- Gives the hinge screws of two doors, one above the other, something to hold in inside a hollow door post.
- The post is square tube with a 2 mm wall, 46 square inside. Its top end is open during assembly, 1,630 mm above the lowest hinge.
- Hinge middles, from the lowest: 0, 525, 1,050, 1,313.5 and 1,521.5.
- Each hinge leaf is 50 high and takes two M5 screws, 15 above and below its middle, through 5.5 mm holes in the post. The screws reach at least 7.5 past the wall.
- The screw line runs 11.5 from the tube's inner side wall.
- The post may have one more hole under each leaf.
- Allow 30 kg for the lower door, its centre 400 from the pins: 294 × 400 / 1,050 = 112 N of pull at its top hinge.
- Indoors, solvent vapour. Two posts per cabinet, 120 a year.

Nobody can hold a nut inside a closed post, and M5 cut straight into its 2 mm wall would have only two and a half turns. A tapped bar behind the wall solves both.

It is 304 flat bar, 15 × 5, sawn to 1,571.5 mm and drilled and tapped with ten M5 holes. Five millimetres gives six turns of thread, and the screws reach right through it.

One long bar does the work of five short ones. It slides in from the open top and carries all the hinge pitches with it, where short pieces would each have to be held in place deep in the tube. The screws have only 0.25 mm of play around them in the post, so the pitches must match the post's.

The bar is left solid midway between each pair of threads. There it is plug-welded through an 8 mm hole in the post, which the hinge leaf then covers. At 15 wide it clears the tube's side wall by 4 mm.

The part in OpenSCAD (millimetres):

```openscad
// Bay hinge strip.

$fn = 96;

TOP = 2100;
TUBE = 50;
HEAD = 1675;
CEILING = HEAD + TUBE;
EAVES = TOP - TUBE;
SIDES = [-1, 1];
HINGE = 50;
HINGE_SCREW = 15;
HINGE_BAR_W = 15;
HINGE_BAR_T = 5;
TALL_HINGES = [470, 995, 1520];
UPPER_Z = (CEILING + EAVES) / 2;
UPPER_HINGES = [UPPER_Z - 104, UPPER_Z + 104];
eps = 0.01;

// Its origin is behind the lowest hinge.
module hinge_strip(heights) {
    span = heights[len(heights) - 1] - heights[0];
    difference() {
        translate([-HINGE_BAR_W / 2, -HINGE / 2, -HINGE_BAR_T])
            cube([HINGE_BAR_W, span + HINGE, HINGE_BAR_T]);
        for (z = heights, up = SIDES)
            translate([0, z - heights[0] + up * HINGE_SCREW, -HINGE_BAR_T - eps])
                cylinder(d = 5, h = HINGE_BAR_T + 2 * eps);
    }
}

hinge_strip(concat(TALL_HINGES, UPPER_HINGES));
```
